- Lies between a clamp lever and the aluminium jaw that the lever tightens, on the height slide of a camera gimbal. It takes the wear of each turn.
- Datum: the axis of the M4 bolt.
- Above: the bolt's hexagon head, 7 mm across flats, sits in the lever's round hub, 11.6 mm across. Both turn together, through 120 degrees, each time the camera is set up.
- Below: the jaw's flat face with a 4.4 mm hole. The face reaches 8.4 mm from the axis on one side and 7 mm on the opposite side; across that, 8.5 mm both ways.
- Nothing may stand over the jaw's edges, where fingers pass.
- Bolt force: about 750 N from a firm finger.
- Space for it between head and jaw: 1 mm.
- 12,000 a year, dry weather, greased.

A steel head that turns under 750 N would dig into the jaw's soft aluminium. This plate gives it a hard face to turn on and spreads its force over the jaw.

It is 304 stainless sheet, 1 mm thick, which fills the space given. Outline and hole are blanked and pierced in one stroke.

The plate is 14 mm square. The bolt isn't in the middle of the jaw's face, so the hole isn't in the middle of the plate either: 7.8 mm of plate lies on the long side and 6.2 mm on the short one. That leaves 0.6 and 0.8 mm of jaw showing, and the lever's hub, 5.8 mm in radius, still stands wholly over the plate. The corners are rounded by 2 mm for the fingers. The hole is 4.3 mm, free on the M4 bolt.

The plate is glued to the jaw with epoxy, long side to long side, because a loose one can turn with the bolt. Its corners reach 9.7 mm from the axis, so a turned plate stands up to 2.7 mm over the jaw's edge on the short side, and it rubs the aluminium that it should guard. Both faces are degreased first, and a 4 mm pin of PTFE, to which epoxy doesn't stick, keeps the holes in line until the glue has set; only then is the bolt greased and put in. The film of glue, about 0.05 mm, lifts the bolt's head by as much, which the thread takes up. The head's friction, about 0.3 N m, loads the glue to about 0.5 MPa; epoxy on clean metal holds more than 10 MPa.

CAD program (CadQuery, mm):

```python
"""Thrust plate."""

import cadquery as cq

THRUST_PLATE, THRUST_HOLE = (14, 14, 2), 4.3  # glued to the jaw, long side (-y) to long side

length, width, corner = THRUST_PLATE

result = (
    cq.Workplane("XY", origin=(0, -0.8, 0))
    .rect(length, width)
    .extrude(1)
    .edges("|Z")
    .fillet(corner)
    .cut(cq.Workplane("XY").circle(THRUST_HOLE / 2).extrude(1))
)
```
